Close the two open sides of a small computer's case with one design that fits both; ten pieces a year.

Datum: the middle of the case's length, at its underside, x towards the rear. The case's hood is a bent strip of clear 3 mm acrylic that forms front, top and rear. Its outline is 196 mm long and 111 mm high. The upper rear corner is cut off at 45° by a flat 30 mm long, and all bends have a 6 mm outside radius. Your part is fixed to the hood's edges for good.

The floor is 8 mm thick and has M3 threads in its edges at x = ±60, 4 mm up, 9 mm deep, for M3 x 10 screws. Hood and sides lift off it together.

A fan in the front wall draws air through 700 mm² of slots. Let at least as much out near the rear, through both sides together. Beside the hood's edge 9 mm are free. The computer should remain visible.

The side carries no load worth working out, so it can be a flat plate. Clear acrylic keeps the computer in view and can be cemented to the hood, which is the same material. Laser cutting gives outline, holes and slots in one step. It leaves stress in the edges, which would craze under the cement, so the plate is first annealed at 80 °C for two hours and cooled slowly.

The outline follows the hood's outside: 196 x 111 mm, upper corners rounded to 6 mm, the rear one cut off at 45°. The plate therefore covers the hood's edges and is cemented along them.

At 3 mm thickness it leaves 7 mm of an M3 x 10 screw for the floor's 9 mm thread. With the screw's head it stays well within the 9 mm beside the hood. The two 3.4 mm holes are at x = ±60.

Four slots, 40 x 4 mm, lie towards the rear, so that air from the front fan crosses the board first. They open 626 mm² a side, or 1,250 mm² for both, against the 700 mm² inlet.

CAD program (CadQuery, mm):

```python
"""Case side, lying flat: x towards the rear, y up from the case's underside, z through the plate."""

from math import radians, sin, sqrt
import cadquery as cq

CASE_L = 196
CASE_T = 3
CASE_FLOOR_T = 8
CASE_WALL, CASE_SLOPE, CASE_BEND = 105, 30, 3
CASE_R = CASE_BEND + CASE_T
CASE_H, CASE_CUT = CASE_WALL + CASE_R, CASE_SLOPE * sin(radians(45))
SIDE_SCREW_X = (-60, 60)
VENT_W = 4
VENTS = [(66, z, 40) for z in (26, 34, 42, 50)]  # (x, height, length)
CLEAR = {3: 3.4, 4: 4.5, 5: 5.5, 6: 6.6, 8: 9, 10: 10.5}


def through(part, *tables):
    """Holes along z, by diameter."""
    for table in tables:
        for d, points in table.items():
            part = part.faces(">Z").workplane(origin=(0, 0, 0)).pushPoints(points).hole(d)
    return part


cut = CASE_CUT + CASE_R * (2 - sqrt(2))
part = (
    cq.Workplane("XY")
    .polyline([(-CASE_L / 2, 0), (CASE_L / 2, 0), (CASE_L / 2, CASE_H - cut), (CASE_L / 2 - cut, CASE_H), (-CASE_L / 2, CASE_H)])
    .close()
    .extrude(CASE_T)
    .edges("|Z and (not <Y)")
    .fillet(CASE_R)
)
for x, z, length in VENTS:
    part = part.cut(cq.Workplane("XY").center(x, z).slot2D(length, VENT_W).extrude(CASE_T))
part = through(part, {CLEAR[3]: [(x, CASE_FLOOR_T / 2) for x in SIDE_SCREW_X]})

result = part
```
